- Wall of a flooded well through a survey boat's hull. A current profiler hangs in it, and the hull around it stays dry.
- Datum: inner face of the bottom, on the well's axis. The bottom is 2.8 mm thick ABS.
- Profiler: 206 mm across, reaching 202 mm below the well's top face. Its lowest point must stand below the hull's outer face, by 15 mm at most.
- A flat ring is bonded around each end; rings and hull opening are cut to suit this part. Bearers leave 276 mm between them for the lower ring.
- Load: 300 N downward on the top.
- A hose fitting for an 8 mm bore vents the well. It needs a 12 mm hole near the top, 22° forward of square to port.
- River water, silt, sun through an open hatch. Quantity: 60 a year.

A round well is a length of pipe, so no forming tool is needed: saw it square and drill one hole. ABS bonds to the ABS bottom and rings.

The outside diameter is 250 mm with a 3 mm wall. The 244 mm bore leaves 19 mm around the instrument, and 13 mm remains on each side towards the bearers for the lower ring's bonding land. The load hardly matters: 300 N on π × 247 × 3 mm² is 0.13 MPa.

Length sets how far the profiler reaches. At 190 mm, the profiler's lowest point is 202 − 190 − 2.8 = 9 mm below the hull.

The 12 mm vent hole is centred 166 mm up, 24 mm below the top edge. That is above the waterline, so air can leave as the well fills, and leaves room for the upper ring above it.

The model, in OpenSCAD:

```openscad
// Well tube. Its vent stays open to the outside, so air that the hull takes in under way leaves again and the transducers stay wet.

$fn = 360;

HULL_WALL = 2.8;
BOTTOM_Z = 140;
FLOOR_Z = BOTTOM_Z + HULL_WALL;
WELL_D = 250;
WELL_WALL = 3;
WELL_H = 190;
WELL_TOP = FLOOR_Z + WELL_H;
FITTING_D = 11.8;
FITTING_HOLE = 12;
WELL_VENT_Z = WELL_TOP - 24;
WELL_VENT_TURN = -22;
eps = 0.01;

module well_vent_place() {
    translate([0, 0, WELL_VENT_Z - FLOOR_Z])
        rotate([0, 0, WELL_VENT_TURN])
            translate([sqrt(pow(WELL_D / 2 - WELL_WALL, 2) - pow(FITTING_D / 2 + 3, 2)), 0, 0])
                rotate([0, 90, 0])
                    children();
}

module tube() {
    difference() {
        cylinder(d = WELL_D, h = WELL_H);
        translate([0, 0, -eps])
            cylinder(r = WELL_D / 2 - WELL_WALL, h = WELL_H + 2 * eps);
        well_vent_place()
            cylinder(d = FITTING_HOLE, h = WELL_WALL + 1);
    }
}

tube();
```
